One person must be able to take this cover off the left wall of a laser cabinet without tools. Datum: the cabinet's front face (y, backwards) and the floor (z).

- Wall openings to cover: y 158 to 754; z 215 to 620 and 930 to 1,515.
- It hangs by M5 buttons in six keyholes, at y 143 and 769, z 260, 860 and 1,490, and lifts 14 mm to come off.
- Behind the lower opening a laser supply of 350 W needs air. The upper one must stay closed.
- A safety tag sits inside at y 172, on M5 studs at z 1,180 and 1,220. An earth stud, M5, is at y 700, z 560.
- Two closed pocket grips, 46 x 100 and 36 deep, snap in.

The wall is flat around the openings. Ten a year, for a dry workshop.

Weight decides the sheet. The cover is 656 x 1,374 mm; in 1.5 mm steel it weighs 9.9 kg, in 2 mm it would be 13.2. One person has to lift it off its keyholes, so it is 1.5 mm DC01.

It is a flat, laser-cut sheet without flanges, brushed by hand at its edges and powder coated. It laps the openings by 30 mm at the sides.

Two rows of 48 slots, 6 x 92 mm, give about 520 cm² for air. Both rows lie in front of the lower opening only.

The grips' cut-outs, 46.4 x 100.4, sit at z 1,450, near the top and 466 mm apart, one for each hand. The 5 mm holes take pressed studs for the buttons, tag and earth. A flat sheet this size may drum; the six buttons hold it at its edges.

CAD program (CadQuery, mm):

```python
"""Service cover."""

import cadquery as cq

HALF_W = 365
SERVICE_Y = (128, 784)
SERVICE_Z = (150, 1524)
SERVICE_T = 1.5
HANDLE_AT = [(y, 1450) for y in (SERVICE_Y[0] + 95, SERVICE_Y[1] - 95)]
POCKET_HALF = (23, 50)
VENT_Y, VENT_Z, VENT_SLOT, VENT_PITCH, VENT_COUNT = sum(SERVICE_Y) / 2, (278, 378), (92, 6), 12, 48
COVER_EARTH_AT = (700, 560)
SERVICE_STUDS = [(y, z) for y in (SERVICE_Y[0] + 15, SERVICE_Y[1] - 15) for z in (260, 860, 1490)]
COVER_TAG_AT = (172, 1200)
SWITCH_STUDS = (-20, 20)

sheet = cq.Workplane("YZ", origin=(-HALF_W - SERVICE_T, 0, 0))

vents = [(VENT_Y + VENT_PITCH * (k - (VENT_COUNT - 1) / 2), z) for k in range(VENT_COUNT) for z in VENT_Z]
tag_holes = [(COVER_TAG_AT[0], COVER_TAG_AT[1] + z) for z in SWITCH_STUDS]

pockets = (
    sheet.pushPoints(HANDLE_AT)
    .rect(2 * (POCKET_HALF[0] + 0.2), 2 * (POCKET_HALF[1] + 0.2))
    .extrude(SERVICE_T)
    .edges("|X")
    .fillet(6)
)

result = (
    sheet.pushPoints([(sum(SERVICE_Y) / 2, sum(SERVICE_Z) / 2)])
    .rect(SERVICE_Y[1] - SERVICE_Y[0], SERVICE_Z[1] - SERVICE_Z[0])
    .extrude(SERVICE_T)
    .edges("|X")
    .fillet(3)
    .pushPoints(vents)
    .slot2D(*VENT_SLOT, 90)
    .cutBlind(SERVICE_T)
    .pushPoints(SERVICE_STUDS + [COVER_EARTH_AT] + tag_holes)
    .circle(5 / 2)
    .cutBlind(SERVICE_T)
    .cut(pockets)
)
```
